The metal jaw that holds a drum pedal to a drum's hoop would dent the wood. This part goes between them. Datum: the jaw's pivot; forward is toward the drum.

- Jaw: a flat underside 5 mm below the pivot, ending 40.5 mm forward. It is a plate 48 mm wide and 4 mm thick, starting 20 mm forward, with a 14 mm wide nose rising from it. The nose's top falls from 5.4 mm above the pivot, 22 mm forward, to 0.7 mm below it at the front.
- Hoop: curved, for drums of 457 to 610 mm diameter, 6 to 12 mm thick. It lies on a lip 19 mm below the pivot, and stops hold its near edge 26 mm forward.
- The jaw tilts from 8.5 degrees down to 6.5 degrees up over its range.
- Grip: 1,016 N, held for months.
- Free width is 60 mm; frame ribs end 18 mm forward.
- It must not come off when the jaw is open.
- 30,000 a year.

Rubber protects the wood, but a soft grade would squeeze out under a grip held for months. I take 80 Shore A, moulded as a cap that pushes over nose and plate from the front and is glued. Its walls are about 1.5 mm, so it is 51 mm wide.

The sole is 5 mm thick at its middle, with its lowest point 10 mm below the pivot and 32 mm forward. Lengthwise it is rounded to a 40 mm radius. A tilt of 8.5 degrees then moves the contact by 40 × sin 8.5° = 6 mm, still on the 20 mm length, so no edge digs in.

Across, it is crowned to a 230 mm radius to lie inside the smallest hoop. On the largest, the sides stand off by only 0.3 mm, which the squeeze takes up.

The hoop starts 26 mm forward, so 14.5 mm of the backed length lies over it. If all of that bore evenly, the pressure would be 1,016 / (48 × 14.5) = 1.5 MPa. With the rounding, I estimate 1.5 to 1.7 MPa on a 9 mm hoop, where the jaw is about level. A 12 mm hoop tilts the jaw up by about 5 degrees, which brings the middle of the contact to some 3.5 mm from the hoop's edge. About 10 mm of length then bears, at 1,016 / (48 × 10) = 2.1 MPa.

The model, in FreeCAD:

```python
"""Jaw pad. A cap of 80 Shore A rubber on the lever's nose and shoe; its sole spreads the grip over the hoop."""

import math

import FreeCAD as App
import Part
from FreeCAD import Vector

LEVER_HALF = 7
JAW_REAR, JAW_FRONT, JAW_SOLE, JAW_T, JAW_WALL = 22, 42, -10, 5, 1.5
SHOE_REAR, SHOE_HALF, SHOE_T = 20, 24, 4  # the nose is widened to a solid shoe, so that the rubber bears the grip
SOLE_R, SOLE_CROWN = 40, 230  # the sole is rounded for the jaw's tilt, and crowned to lie inside hoops of 457 to 610
CORNER_R = 1.5

X, Z = Vector(1, 0, 0), Vector(0, 0, 1)


def outline(corners, z, inset):
    """The rounded corners of a convex, counter-clockwise outline, each as (centre, start, middle, end)."""
    points = [Vector(x, y, z) for x, y in corners]
    normals = [(q - p).cross(Z).normalize() for p, q in zip(points, points[1:] + points[:1])]
    radius = CORNER_R - inset
    arcs = []
    for i, point in enumerate(points):
        a, b = normals[i - 1], normals[i]
        centre = point - (a + b) * (CORNER_R / (1 + a.dot(b)))
        middle = (a + b).normalize()
        arcs.append((centre, centre + a * radius, centre + middle * radius, centre + b * radius))
    return arcs


def end_face(arcs):
    """The flat face inside the rounded corners and the lines between them."""
    edges = []
    for i, (_, start, middle, end) in enumerate(arcs):
        edges.append(Part.LineSegment(arcs[i - 1][3], start).toShape())
        edges.append(Part.Arc(start, middle, end).toShape())
    return Part.Face(Part.Wire(edges))


def prism(corners, height, angle, r):
    """The outline extruded up, its sides drawn in by the angle and its far edge rounded to r."""
    bottom = outline(corners, 0, 0)
    top = outline(corners, height, height * math.tan(math.radians(angle)))
    faces = [end_face(bottom), end_face(top)]
    for i, (centre, start, _, end) in enumerate(bottom):
        before, above = bottom[i - 1][3], top[i][1]
        faces.append(Part.Face(Part.makePolygon([before, start, above, top[i - 1][3], before])))
        turn = math.degrees((start - centre).getAngle(end - centre))
        faces.append(Part.LineSegment(start, above).toShape().revolve(centre, Z, turn))
    solid = Part.makeSolid(Part.Shell(faces))
    return solid.makeFillet(r, [e for e in solid.Edges if e.CenterOfMass.z > height - 0.01])


def lever_body():
    """The lever's shoe and its nose, as far as the pad covers them."""
    # About its pivot, in the side view
    nose, sole = JAW_FRONT - JAW_WALL, JAW_SOLE + JAW_T
    under = sole + 0.5  # the nose's underside is buried in the shoe
    view = [(8, under), (nose, under), (nose, -0.7), (8, 10)]
    shoe = [(SHOE_REAR, sole), (nose, sole), (nose, sole + SHOE_T), (SHOE_REAR, sole + SHOE_T)]
    sides = [prism(shoe, SHOE_HALF, 1, r=0.8), prism(view, LEVER_HALF, 1, r=0.8)]
    return [side.fuse(side.mirror(Vector(0, 0, 0), Z)).removeSplitter() for side in sides]


low, shoulder = JAW_SOLE - 1, JAW_SOLE + JAW_T + SHOE_T + JAW_WALL


def cap(half, front, rear):
    """A block over the lever, its edges rounded except at the open rear."""
    end = half + JAW_WALL
    corners = [(JAW_REAR, low), (JAW_FRONT, low), (JAW_FRONT, front), (JAW_REAR, rear), (JAW_REAR, low)]
    view = Part.Face(Part.makePolygon([Vector(x, y, -end) for x, y in corners]))
    block = view.extrude(Vector(0, 0, 2 * end))
    brow = Vector(JAW_FRONT, front, 0)
    block = block.makeFillet(2, [e for e in block.Edges if e.CenterOfMass.distanceToPoint(brow) < 0.01])
    rims = [
        e for e in block.Edges
        if abs(e.CenterOfMass.z) > end - 0.01 and e.CenterOfMass.x > JAW_REAR + 0.01
    ]
    return block.makeFillet(1, rims)


# The sole's section, about the centre of its round
half_length = (JAW_FRONT - JAW_REAR) / 2
bend_x = half_length - CORNER_R
bend = Vector(bend_x, -math.sqrt((SOLE_R - CORNER_R) ** 2 - bend_x ** 2), 0)
outward = bend * (1 / (SOLE_R - CORNER_R))
right = [
    Vector(half_length, 0, 0),
    bend + X * CORNER_R,
    bend + (X + outward).normalize() * CORNER_R,
    outward * SOLE_R,
]
left = [Vector(-p.x, p.y, 0) for p in right]
sole = Part.Face(Part.Wire([
    Part.LineSegment(right[0], right[1]).toShape(),
    Part.Arc(right[1], right[2], right[3]).toShape(),
    Part.Arc(right[3], Vector(0, -SOLE_R, 0), left[3]).toShape(),
    Part.Arc(left[3], left[2], left[1]).toShape(),
    Part.LineSegment(left[1], left[0]).toShape(),
    Part.LineSegment(left[0], right[0]).toShape(),
]))
# 10 degrees to each side reach past the ends of the shoe
hub = Vector(0, SOLE_CROWN - SOLE_R, 0)
crown = sole.rotated(hub, X, -10).revolve(hub, X, 20)
crown = crown.translated(Vector((JAW_REAR + JAW_FRONT) / 2, JAW_SOLE + SOLE_R, 0))

lever_shoe, lever_nose = lever_body()
result = (
    cap(LEVER_HALF, 0.4, 7)
    .fuse(cap(SHOE_HALF, shoulder, shoulder))
    .removeSplitter()
    .common(crown)
    .cut(lever_shoe)
    .cut(lever_nose)
    .removeSplitter()
)
Part.show(result)
```
